Background: nine robot leads in a rubbery sheath, 19 mm thick, leave a turning shoulder joint and run along the arm in a round-bottomed groove. As the joint moves, the loop behind tries to twist and pull them. Something must hold them in the groove without cutting the sheath.

Requirements, with X along the groove from the joint's axis and heights from the arm's flat face:
- The groove is 19 mm wide; the sheath's centre lies 3.5 mm below the face.
- M3 threads at X/Y (49, 13), (49, −13) and (60, 13).
- The joint's own screws, up to X 39.6, must stay reachable. A cover begins at X 70.
- Visible from outside, so white and tidy.
- Removable with a hex key whenever leads are changed.
- 120 a year.

The sheath stands about 6 mm above the arm's face, so the part is a low saddle that presses it down. A bare strap would load it along a line; a saddle of the sheath's own radius spreads the grip over about 22 mm of length.

The saddle has a radius of 9.5 mm, and its centre sits 0.7 mm lower than the sheath's. When the screws draw the bridge onto the arm, the rubber is squeezed by that much, and friction holds the leads. Over the last 2 mm at each end the saddle flares by 0.7 mm, so no edge bites.

The block runs from X 44 to 69.7, between the joint's screws and the cover. It is 34 mm wide and 9 mm high, which leaves 3.7 mm over the saddle. The three screw heads are sunk 3 mm.

It is printed in resin and painted white, since a mould would not pay at this number.

CAD program (build123d, mm):

```python
"""Cable bridge. Clamps the sheathed leads into their bed: the arm's grip on the loop of leads at the shoulder joint. Its saddle is flared at both ends."""

from collections import namedtuple
from functools import cache
from build123d import *

Thread = namedtuple("Thread", "pitch core clear head sink")
METRIC = {3: Thread(0.5, 2.5, 3.4, 5.5, 6.5), 4: Thread(0.7, 3.3, 4.5, 7, 8), 5: Thread(0.8, 4.2, 5.5, 8.5, 10),
          6: Thread(1, 5, 6.6, 10, 11), 8: Thread(1.25, 6.8, 9, 13, 15),
          10: Thread(0.75, 9.2, 11, 16, 18), 16: Thread(1.5, 14.5, 17.5, 24, 26)}  # the last two are fine threads


def both_sides(*points):
    return [(x, side * y) for x, y in points for side in (1, -1)]


ARM_FACE = 114
ARM_COVER_START = 70
HUB_CAP_H = 9
HUB_CAP_SUNK = 3
BRIDGE_START, BRIDGE_W, BRIDGE_SCREWS = 44, 34, [(60, 13), *both_sides((49, 13))]
TUNNEL_W = 19.05
HUB_RUN = 110.5
SHEATH_SQUEEZE = 0.7
X = Vector(1, 0, 0)
Z = Vector(0, 0, 1)


def at_z(z, points):
    return [(x, y, z) for x, y in points]


@cache
def round_body(*profile):
    """A solid turned about z from points (radius, z)."""
    with BuildPart() as solid:
        with BuildSketch(Plane.XZ):
            with BuildLine():
                Polyline(*profile, close=True)
            make_face()
        revolve(axis=Axis.Z)
    return solid.part


def stamp(points, way, profile, mode=Mode.SUBTRACT):
    """A round feature at each point; its profile (radius, depth) runs along way."""
    with Locations(*[Location(Plane(point, z_dir=way)) for point in points]):
        add(round_body((0, profile[0][1]), *profile, (0, profile[-1][1])), mode=mode)


def counterbored(points, way, m, sunk, depth):
    wide, clear = METRIC[m].sink / 2, METRIC[m].clear / 2
    stamp(points, way, ((wide, 0), (wide, sunk), (clear, sunk), (clear, depth)))


def prism(sketch, start, end, draft=0, mode=Mode.ADD, plane=Plane.XY):
    """Extrudes a sketch between two heights over a plane; with draft it narrows toward the end."""
    for face in sketch.faces():
        face = face if face.normal_at().Z * (end - start) > 0 else -face
        extrude(plane.offset(start) * face, amount=abs(end - start), taper=draft, mode=mode)


def outline(*points):
    """A face from points (x, y) or (x, y, corner radius)."""
    with BuildSketch() as sketch:
        with BuildLine():
            Polyline(*[p[:2] for p in points], close=True)
        make_face()
        for x, y, r in (p for p in points if len(p) > 2):
            fillet(sketch.vertices().sort_by_distance((x, y, 0))[0], r)
    return sketch.sketch


def oblong(x0, x1, y0, y1, r=0):
    return outline(*[(x, y, r) if r else (x, y) for x, y in ((x0, y0), (x1, y0), (x1, y1), (x0, y1))])


r, end = TUNNEL_W / 2, ARM_COVER_START - 0.3
with BuildPart() as bridge:
    prism(oblong(BRIDGE_START, end, -BRIDGE_W / 2, BRIDGE_W / 2, 2), 0, HUB_CAP_H)
    stamp([(0, 0, HUB_RUN - ARM_FACE - SHEATH_SQUEEZE)], X, ((r + SHEATH_SQUEEZE, BRIDGE_START), (r, BRIDGE_START + 2), (r, end - 2), (r + SHEATH_SQUEEZE, end)))
    counterbored(at_z(HUB_CAP_H, BRIDGE_SCREWS), -Z, 3, HUB_CAP_SUNK, HUB_CAP_H)

result = bridge.part
```
